This disc shows exposure times on a light meter and turns with its drive.

Datum: the disc's axis. Angles run counter-clockwise, with the cover's index at 72° when the drive is at zero.

- Hub: 3.4 mm round with flats 2.8 mm apart, 0.5 mm high. A screw with a 4 mm shoulder clamps the disc down on it.
- The drive wheel has 50 teeth and can mesh on any tooth, so the disc must be settable over at least half a tooth each way.
- A fixed window edge stands at 17 mm radius. The hub can wander 0.1 mm.
- Eighteen times, 10° apart, from −48° to 122°, readable near the rim.
- A second disc, 12 mm in radius with a lobe out to 16.7 mm from 93° to 251°, turns on top. The lobe's aperture marks, from 105° to 245°, are read against a fixed scale from 225° to 315°. These angles hold with the drive at zero and the film setting in its middle. Its ports show film-speed marks between 6.3 and 10.5 mm radius, in thirds of 10°.
- That disc's 1.2 mm rivet, at 5.2 mm radius, must be stopped 45° each side of 52°.

Make 10,000 a year.

It is a flat, marked part, so I stamp it from aluminium 5052-H32 and engrave it.

It is 0.6 mm thick, so it stands 0.1 mm above the 0.5 mm hub boss and the screw really clamps it. The radius of 16.7 mm leaves 0.3 mm to the window, more than the hub's wander.

Half a tooth is 360/50/2 = 3.6°. The centre hole is 3.5 mm round with flats 2.93 mm apart, which lets the disc turn 4° each way on the hub before clamping.

A curved slot, 1.4 mm wide, takes the rivet. Its end centres lie 44° from the middle, and the rivet's play adds the last degree.

Time ticks lie between 14.6 and 16.1 mm radius, outside the second disc's 12 mm. Its lobe passes over some of them, but covers the one at the index only when the drive's turn and the film setting add up to less than −21°. The last aperture mark leaves its scale at −20°, so no reading is lost. Film-speed ticks go all round, one every 3.3°, with every third one longer.

With ticks alone, no time or film speed could be read, so both have figures, 0.8 mm high and 0.4 mm wide. The ticks' 90° cutter makes their 0.1 mm strokes at 0.05 mm depth.

The times stand at 13.2 mm radius, each starting at its tick and running clockwise, from 1/1000 s at −48° to 120 s at 122°. Fractions show only their lower number, and whole seconds carry a " mark. The longest takes 1.9 mm of the 2.3 mm between ticks. At −20° the lobe's edge is 1° counter-clockwise of the index, or 0.23 mm at the figures, so a time centred on its tick would be partly hidden there.

The film speeds run along the radius between 6.6 and 8.2 mm, clear of the ports' inner edge and of the ticks, and are the same for each port. A faster film needs a shorter time, so speeds rise clockwise as times shorten: from ISO 6 to 1600, one figure every 10°. I put ISO 100 at the middle of the film setting, and the second disc's aperture figures must be reckoned from that.

The model, in CadQuery:

```python
"""Time disc. Its flats leave it TIMING degrees each way, over half a tooth of the wheel: it is set to the index, then clamped by the centre screw's shoulder."""

import math
import cadquery as cq

MARK_DEEP = 0.2
DIAL_R = 16.7
STOP_ANGLE = 10
INDEX_ANGLE = 72
TIME_T = 0.6
PORT_ANGLES = (112, 232, 352)
STUD_ANGLE = 52
RIVET_R = 5.2
RIVET_D = 1.2
FILM_TURN = 45
DIAL_TURN = (-5 * STOP_ANGLE, 12 * STOP_ANGLE)  # 120 s to 1/1000 s
HUB_D = 3.4
HUB_FLATS = 2.8
TIMING = 4
FIGURE_H = 0.8
FIGURE_W = 0.4
FIGURE_STEP = 0.5
STROKE = 0.1
TIME_FIGURE_R = 13.2
SPEED_FIGURE_R = 8  # the last figure's middle
TIMES = '1000 500 250 125 60 30 15 8 4 2 1" 2" 4" 8" 15" 30" 60" 120"'.split()  # counter-clockwise; " marks whole seconds
SPEEDS = "1600 800 400 200 100 50 25 12 6".split()  # counter-clockwise, ISO 100 at the middle of each port
# Each figure's strokes, lettered as in a seven-segment display
FIGURES = {"0": "abcdef", "1": "bc", "2": "abdeg", "3": "abcdg", "4": "bcfg", "5": "acdfg", "6": "acdefg", "8": "abcdefg", '"': "bf"}


def polar(r, angle, about=(0, 0)):
    return about[0] + r * math.cos(math.radians(angle)), about[1] + r * math.sin(math.radians(angle))


def two_flats(d, across):
    x, y = math.sqrt(d**2 - across**2) / 2, across / 2
    return (
        cq.Workplane("XY")
        .moveTo(-x, -y)
        .lineTo(x, -y)
        .threePointArc((d / 2, 0), (x, y))
        .lineTo(-x, y)
        .threePointArc((-d / 2, 0), (-x, -y))
        .close()
    )


def slot_arc(r, first, last, width):
    inner, outer, middle = r - width / 2, r + width / 2, (first + last) / 2
    return (
        cq.Workplane("XY")
        .moveTo(*polar(outer, first))
        .threePointArc(polar(outer, middle), polar(outer, last))
        .threePointArc(polar(width / 2, last + 90, polar(r, last)), polar(inner, last))
        .threePointArc(polar(inner, middle), polar(inner, first))
        .threePointArc(polar(width / 2, first - 90, polar(r, first)), polar(outer, first))
        .close()
    )


def engrave(body, rings, z):
    """V-grooves of 90 degrees, each from one point to another."""
    for r0, r1, first, count, step in rings:
        body = (
            body.faces(">Z")
            .workplane(origin=(0, 0, z))
            .polarArray((r0 + r1) / 2, first, step, count, fill=False)
            .slot2D(r1 - r0 + 2 * MARK_DEEP, 2 * MARK_DEEP)
            .cutBlind(-0.9 * MARK_DEEP, taper=45)
        )
    return body


def figure(name):
    """A cutter for one figure, about its middle, that reaches half a stroke below z = 0."""
    x, y = (FIGURE_W - STROKE) / 2, (FIGURE_H - STROKE) / 2
    middles = {"a": (0, y), "b": (x, y / 2), "c": (x, -y / 2), "d": (0, -y), "e": (-x, -y / 2), "f": (-x, y / 2), "g": (0, 0)}
    strokes = []
    for letter in FIGURES[name]:
        u, v = middles[letter]
        wide, high = (FIGURE_W, STROKE) if letter in "adg" else (STROKE, y + STROKE)
        strokes.append(cq.Solid.makeBox(wide, high, STROKE, cq.Vector(u - wide / 2, v - high / 2, -STROKE / 2)))
    return strokes[0].fuse(*strokes[1:]).clean()


def engrave_figures(body, figures, z):
    """Figures, each with its place and turn. The tip of the ticks' cutter makes them; they are drawn with square sides."""
    cutters, cuts = {name: figure(name) for name in FIGURES}, []
    for name, (x, y), turn in figures:
        place = cq.Location(cq.Vector(x, y, z), cq.Vector(0, 0, 1), turn)
        cuts += cutters[name].moved(place).Solids()
    return body.cut(cq.Compound.makeCompound(cuts))


TIME_TICKS = [(14.6, 16.1, INDEX_ANGLE - DIAL_TURN[1], 18, STOP_ANGLE)]
TIME_TICKS += [(r, 10.3, PORT_ANGLES[0] + k * STOP_ANGLE / 3, 36, STOP_ANGLE) for k, r in enumerate((8.6, 9.6, 9.6))]  # film speeds

DISC_FIGURES = []
for k, text in enumerate(TIMES):  # each starts at its tick and runs clockwise
    for i, name in enumerate(text):
        angle = INDEX_ANGLE - DIAL_TURN[1] + k * STOP_ANGLE - math.degrees((FIGURE_W / 2 + i * FIGURE_STEP) / TIME_FIGURE_R)
        DISC_FIGURES.append((name, polar(TIME_FIGURE_R, angle), angle - 90))
for port in PORT_ANGLES:
    for k, text in enumerate(SPEEDS):  # each runs outward and ends at its tick
        angle = port + (k - len(SPEEDS) // 2) * STOP_ANGLE
        for i, name in enumerate(reversed(text)):
            DISC_FIGURES.append((name, polar(SPEED_FIGURE_R - i * FIGURE_STEP, angle), angle))

across = HUB_D * math.sin(math.asin(HUB_FLATS / HUB_D) + math.radians(TIMING))
disc = (
    cq.Workplane("XY")
    .circle(DIAL_R)
    .extrude(TIME_T)
    .cut(two_flats(HUB_D + 0.1, across).extrude(TIME_T))
    .cut(slot_arc(RIVET_R, STUD_ANGLE - FILM_TURN + 1, STUD_ANGLE + FILM_TURN - 1, RIVET_D + 0.2).extrude(TIME_T))
)

result = engrave_figures(engrave(disc, TIME_TICKS, TIME_T), DISC_FIGURES, TIME_T)
```
